It is the roof of a small guard cage on a vehicle's mast and shields a laser sensor, 103 mm across, from knocks and from things dropped on it. Four upright 8 mm rods carry it from below; they stand on a 124 mm circle and have M4 threads in their ends, 9 mm deep. It is the vehicle's highest point and passes under conveyors, so nothing may stick up to catch. People may push it with 100 N in any direction. It lives outdoors, and 100 a year are wanted.

A flat disc does the job, cut by laser from 6061-T6 and powder coated.

Its diameter of 136 mm reaches 2 mm past the rods, so a knock meets the disc's edge before a rod. It also covers the sensor by 16.5 mm all round.

The screws must be flush, and that sets the thickness. A 9 mm countersink for M4 goes 2.25 mm deep. In a 6 mm disc 3.75 mm stay under the head; a 3 mm disc would keep only 0.75 mm and could tear out. A 12 mm screw then reaches 6 mm into the rod, well inside its 9 mm of thread.

Bending hardly counts: 100 N in the middle of the 124 mm span gives about 3.1 Nm, or 5 MPa over a 100 mm strip. The four holes are 4.5 mm, which lets the countersinks centre the screws.

CAD program (build123d, mm):

```python
"""Cage top."""

from math import cos, radians, sin
from build123d import *

CLEAR = {3: 3.4, 4: 4.5, 5: 5.5, 6: 6.6, 8: 9, 10: 11}
CAGE_D = 136
CAGE_T = 6
ROD_CIRCLE = 124
SINK_D = 9
UP = (Align.CENTER, Align.CENTER, Align.MIN)


def polar(radius, angle):
    return radius * cos(radians(angle)), radius * sin(radians(angle))


def circle_of(diameter, count, start=0):
    return [polar(diameter / 2, start + 360 * k / count) for k in range(count)]


def rod(diameter, z0, z1, at=((0, 0),), mode=Mode.ADD):
    with Locations(*[(x, y, min(z0, z1)) for x, y in at]):
        Cylinder(diameter / 2, abs(z1 - z0), align=UP, mode=mode)


ROD_SPOTS = circle_of(ROD_CIRCLE, 4, 50)

with BuildPart() as disc:
    rod(CAGE_D, -CAGE_T, 0)
    with Locations(*ROD_SPOTS):
        CounterSinkHole(CLEAR[4] / 2, SINK_D / 2, counter_sink_angle=90)

result = disc.part
```
